Five a year are needed of the bracket that joins a swimming robot's front hull to the hinge of its rear hull. Datum: hinge axis, z = 0 on the hull's centreline, front hull toward +x.

- Front hull's face at x = 25: four M3 threads at y, z = ±12 mm; 16 mm fittings at y = ±22.5, z = 0.
- Servo horn, 20 mm across, top at z = 25.6: four M3 threads on a 14 mm circle, at 45° to x; a 5.7 mm screw head in the middle.
- Pivot pin from below: pilot 7.97 mm, 2.5 mm long; two M3 screws at y = ±8. Its bush ends at z = −25.2.
- Motor carrier between: 19.5 mm radius, down to z = −24.2.
- Rubber stop, z = −24.2 to −29.2: flanks run parallel to radial lines 45° either side of −x, 5 mm from them on the side toward −x, 12 to 23 mm out. It must act at 35° each way.
- Torque: 3.2 N m driving, 7 N m at the stop. Fresh water.

The bracket must reach round the motor and hold the horn above and the pin below on one axis. A U of 5052-H32 sheet does this in one piece: laser-cut, bent, then reamed and tapped. Milling it from a block would waste most of the metal.

The stop sets the thickness. Its 7 N m twists the web between the lower arm and the hull screws. With 32 mm of width and 3.42 mm sheet, shear is 7000 / (0.31 × 32 × 3.42²) = 60 MPa, equivalent to 104 MPa against a yield of 193.

The arms stand 51.2 mm apart inside, with bends of 4.3 mm inner radius that clear the motor carrier. The web is cut back at 17.6 mm circles for the fittings.

Two fingers on the lower arm, 10 mm wide and reaching 25 mm from the axis, point 80° either side of −x. After 35° of swing one lies along the flank at 45°. The pin's seat is reamed to 8 mm, and a 6.2 mm hole above clears the screw head.

The part in build123d (millimetres):

```python
"""Waist yoke."""

import math
from build123d import *

WAIST_SWING = 30
STOP_MARGIN = 5  # the rubber stops lie so much further out
WEB = 25  # from a joint's axis to the outer face of its yoke
M3 = 3
M3_CLEAR = 3.4
FOOT_SQUARE = 24
FOOT_HOLES = [(y * FOOT_SQUARE / 2, z * FOOT_SQUARE / 2) for y in (-1, 1) for z in (-1, 1)]
PORT_Y = 22.5
HULL_PORTS = [(s * PORT_Y, 0) for s in (-1, 1)]  # the hull's two fittings, which the web is cut back for
SERVO_Z = 9  # the ears above the hull axis
HORN_TOP = 16.6
HORN_PCD = 14
HORN_HOLES = [(HORN_PCD / 2 * math.cos(math.radians(a)), HORN_PCD / 2 * math.sin(math.radians(a))) for a in range(45, 360, 90)]
FOOT_W = 32
PORT_ROOM = 17.6
STOP_ANGLE = 45
WAIST_SHEET = 3.42
WAIST_BEND = 4.3
YOKE_IN = SERVO_Z + HORN_TOP  # half the clear height between the arms
HUB_R, HORN_CLEAR = 11, 6.2
FINGER_W, FINGER_CORNER, WAIST_FINGER, TAIL_FINGER = 10, 2, 25, 17.5
WAIST_YOKE_W = FOOT_W
BUSH_LEAD = 0.3
PIN_SEAT = 8
PIN_PITCH = 16
PIN_HOLES = [(0, s * PIN_PITCH / 2) for s in (-1, 1)]
WET_FACE = Plane(origin=(0, 0, 0), x_dir=(0, 1, 0), z_dir=(1, 0, 0))


def arm_outline(width, sheet, bend):
    """A yoke's arm: round at the joint's axis, running along x to the bend."""
    root = WEB - sheet - bend
    neck = root - sheet
    turn = math.atan2(width / 2, neck) + math.acos(HUB_R / math.hypot(neck, width / 2))
    touch = (HUB_R * math.cos(turn), HUB_R * math.sin(turn))
    with BuildSketch() as sketch:
        with BuildLine():
            Polyline(touch, (neck, width / 2), (root, width / 2), (root, -width / 2), (neck, -width / 2), (touch[0], -touch[1]))
            ThreePointArc((touch[0], -touch[1]), (-HUB_R, 0), touch)
        make_face()
    return sketch.sketch


def upper_arm(width, sheet, bend):
    with BuildSketch() as sketch:
        add(arm_outline(width, sheet, bend))
        Circle(HORN_CLEAR / 2, mode=Mode.SUBTRACT)
        with Locations(*HORN_HOLES):
            Circle(M3_CLEAR / 2, mode=Mode.SUBTRACT)
    return sketch.sketch


def lower_arm(width, sheet, bend, swing, finger):
    spread = swing + STOP_MARGIN + STOP_ANGLE
    with BuildSketch() as sketch:
        add(arm_outline(width, sheet, bend))
        with PolarLocations(finger / 2, 2, start_angle=180 - spread, angular_range=2 * spread, endpoint=True):
            RectangleRounded(finger, FINGER_W, FINGER_CORNER)
        fillet([v for v in sketch.vertices() if math.hypot(v.X, v.Y) < TAIL_FINGER - FINGER_CORNER], FINGER_CORNER)
    return sketch.sketch


def waist_web():
    with BuildSketch() as sketch:
        Rectangle(WAIST_YOKE_W, 2 * (YOKE_IN - WAIST_BEND))
        with Locations(*HULL_PORTS):
            Circle(PORT_ROOM / 2, mode=Mode.SUBTRACT)
        with Locations(*FOOT_HOLES):
            Circle(M3_CLEAR / 2, mode=Mode.SUBTRACT)
    return sketch.sketch


width = WAIST_YOKE_W
sheet = WAIST_SHEET
bend = WAIST_BEND
swing = WAIST_SWING
finger = WAIST_FINGER
web = waist_web()

root, flat = WEB - sheet - bend, YOKE_IN - bend
with BuildPart() as part:
    extrude(Plane.XY.offset(YOKE_IN) * upper_arm(width, sheet, bend), amount=sheet, dir=(0, 0, 1))
    extrude(Plane.XY.offset(-YOKE_IN) * lower_arm(width, sheet, bend, swing, finger), amount=sheet, dir=(0, 0, -1))
    extrude(WET_FACE.offset(WEB) * web, amount=sheet, dir=(-1, 0, 0))
    with BuildSketch(Plane.XZ):
        with Locations((root, flat)):
            Circle(bend + sheet)
            Circle(bend, mode=Mode.SUBTRACT)
            Rectangle(WEB, WEB, align=(Align.MIN, Align.MIN), mode=Mode.INTERSECT)
        mirror(about=Plane.XZ)
    extrude(amount=width / 2, both=True)
    with Locations(Pos(0, 0, -YOKE_IN - sheet) * Rot(180, 0, 0)):  # the pivot pin's seat and its two screws
        CounterSinkHole(PIN_SEAT / 2, PIN_SEAT / 2 + BUSH_LEAD, depth=2 * sheet, counter_sink_angle=90)
        with Locations(*PIN_HOLES):
            Hole(M3 / 2, 2 * sheet)

result = part.part
```
